500 times a year, a bearing post has to be screwed down on a worktop of 1.5 mm stainless sheet, too thin to hold a thread. Design what goes between them. The post's foot is 104 mm wide and 20 mm deep, its middle 10 mm in from the worktop's outer edge. Two M5 screws come down through it, 38 mm to each side of the middle, and stick out 5.5 mm below. A sink opening begins 39.5 mm in from the edge. The post can stand up to 8 mm above the sheet. It carries about 90 N downward, and the place is hosed.

The screws need metal to bite in, so I put a tapped pad on the sheet: 136 × 32 × 6 mm, with two M5 threads 76 mm apart. Six millimetres takes the full 5.5 mm of screw, a little more than one diameter, and the screws don't touch the worktop.

The pad is 16 mm longer than the foot at each end, which leaves open edges to weld to the sheet. The weld runs unbroken all round the pad, because the place is hosed and water would creep in under an open edge. Across, it runs from 2 to 34 mm from the worktop's edge. So it stays within the worktop's outline and 5.5 mm short of the sink, and it reaches 14 mm past the post on the inner side to spread the load.

It is laser-cut from 304 with 3 mm corners, then drilled and tapped. The load of 90 N is small; the thread sets the thickness.

CAD program (build123d, mm):

```python
"""Post base. The origin lies on the sheet under the post's middle, 10 mm in from the worktop's outer edge; y points inward."""

from build123d import *

Z = Vector(0, 0, 1)
POST_T = 20
POST_BASE = (136, 32, 6)
POST_FOOT_X = 38


def at(point, z=Z, x=None):
    """A place: the piece's origin on the point, its z and x along these ways."""
    return Location(Plane(Vector(point), x_dir=x, z_dir=z))


def boss(points, way, d, length, mode=Mode.ADD):
    with Locations(*[at(p, way) for p in points]):
        Cylinder(d / 2, length, align=(Align.CENTER, Align.CENTER, Align.MIN), mode=mode)


def drill(points, way, d, depth):
    boss(points, way, d, depth, Mode.SUBTRACT)


w, d, t = POST_BASE
with BuildPart() as base:
    with BuildSketch():
        with Locations((0, 2 + d / 2 - POST_T / 2)):
            RectangleRounded(w, d, 3)
    extrude(amount=t)
    drill([(s * POST_FOOT_X, 0, 0) for s in (-1, 1)], Z, 5, t)

result = base.part
```
